In the roller drive of a robot vacuum cleaner, one gear passes the motion from a cluster gear to the roller's gear. It turns on a fixed 2 mm steel pin, between two thrust faces 5.4 mm apart. From that pin, the cluster's pinion is 15.75 mm away: 12 teeth, profile shift +0.3. The roller's gear is 23.1 mm away: 33 teeth, shift +0.3. Both are acetal, with module 0.7 and 20° pressure angle. The roller turns at 1,100 rpm with 0.04 N·m, and a jam raises that to 0.18 N·m. The case is closed and greased. One is needed per robot, 96,000 a year.

Both distances lead to the same gear: 33 teeth of module 0.7 with a shift of −0.3. I mould it in PA6, so that it runs against acetal on both sides and not against its own material.

It is 5 mm wide, which leaves 0.2 mm to each thrust face. In a jam the tooth force is 0.18 N·m / 11.55 mm = 15.6 N. An idler's teeth are bent both ways in turn, here by about 13 MPa. Along the line of action each mesh pushes with 15.6 N / cos 20° = 16.6 N. The pin carries at most the two together, 33 N / (2 × 5 mm) = 3.3 MPa, and under rated load less than a quarter of that.

A solid disc this wide would shrink unevenly and pull the teeth out of round. I core it from one side to a 2.4 mm web between a 6 mm hub and a rim about 2 mm thick under the teeth. The hub keeps the full width, so the 2.1 mm bore guides the gear over its whole length.

CAD program (build123d, mm):

```python
"""Idler gear."""

import math
from functools import cache
from build123d import *

SIDES = (1, -1)  # left, right
MODULE = 0.7
WHEEL_TEETH = 33
SHIFT = 0.3
BACKLASH = 0.1
PIN_D = 2
OUTPUT_W = 5


def polar(radius, angle, about=(0, 0)):
    return about[0] + radius * math.cos(math.radians(angle)), about[1] + radius * math.sin(math.radians(angle))


def slab(sketch, z0, z1):
    """A straight extrusion."""
    return Solid.extrude(Pos(0, 0, z0) * sketch.face(), (0, 0, z1 - z0))


def rod(at, diameter, z0, z1):
    return Solid.make_cylinder(diameter / 2, abs(z1 - z0), Plane((at[0], at[1], min(z0, z1))))


def turned(profile, at=(0, 0)):
    """A profile of (radius, z) revolved; a pair of points in it is an arc through the first to the second."""
    with BuildPart() as part:
        with BuildSketch(Plane.XZ):
            with BuildLine():
                here = profile[0]
                for step in [*profile[1:], profile[0]]:
                    if isinstance(step[0], tuple):
                        ThreePointArc(here, *step)
                        here = step[1]
                    else:
                        Line(here, step)
                        here = step
            make_face()
        revolve(axis=Axis.Z)
    return Pos(*at) * part.solid()


def bore(at, diameter, mouth, end, lead=0.3):
    """A straight hole with a lead-in chamfer at its mouth."""
    r, way = diameter / 2, math.copysign(lead, end - mouth)
    return turned([(0, mouth), (r + lead, mouth), (r, mouth + way), (r, end), (0, end)], at)


def cut(*tools):
    add(list(tools), mode=Mode.SUBTRACT)


@cache
def teeth(module, count, shift):
    """A spur gear of 20 degrees with a tooth on +x."""
    pressure, pitch = math.radians(20), module * count / 2
    base, tip, root = pitch * math.cos(pressure), pitch + module * (0.9 + shift), pitch - module * (1.25 - shift)
    involute = lambda angle: math.tan(angle) - angle
    half = lambda r: math.degrees((math.pi / 2 + 2 * shift * math.tan(pressure) - BACKLASH / module / 2) / count + involute(pressure) - involute(math.acos(min(base / r, 1))))
    foot = base if base > root + 0.1 else root
    flank = foot, foot + 0.4 * (tip - foot), tip
    with BuildLine() as tooth:
        for side in SIDES:
            ThreePointArc(*[polar(r, side * half(r)) for r in flank])
            if foot > root:
                Line(polar(root, side * half(foot)), polar(foot, side * half(foot)))
        Line(polar(tip, -half(tip)), polar(tip, half(tip)))
        Line(polar(root, half(foot)), polar(root, 360 / count - half(foot)))
    return Face(Wire([edge.rotate(Axis.Z, 360 * k / count) for k in range(count) for edge in tooth.edges()]))


def cored_wheel(shift, hub_d):
    """A wide wheel, cored out between hub and rim."""
    return slab(teeth(MODULE, WHEEL_TEETH, shift), 0, OUTPUT_W) - (rod((0, 0), 17, 2.4, OUTPUT_W) - rod((0, 0), hub_d, 2.4, OUTPUT_W))


with BuildPart() as gear:
    add(cored_wheel(-SHIFT, 6))
    cut(bore((0, 0), PIN_D + 0.1, 0, OUTPUT_W))

result = gear.part
```
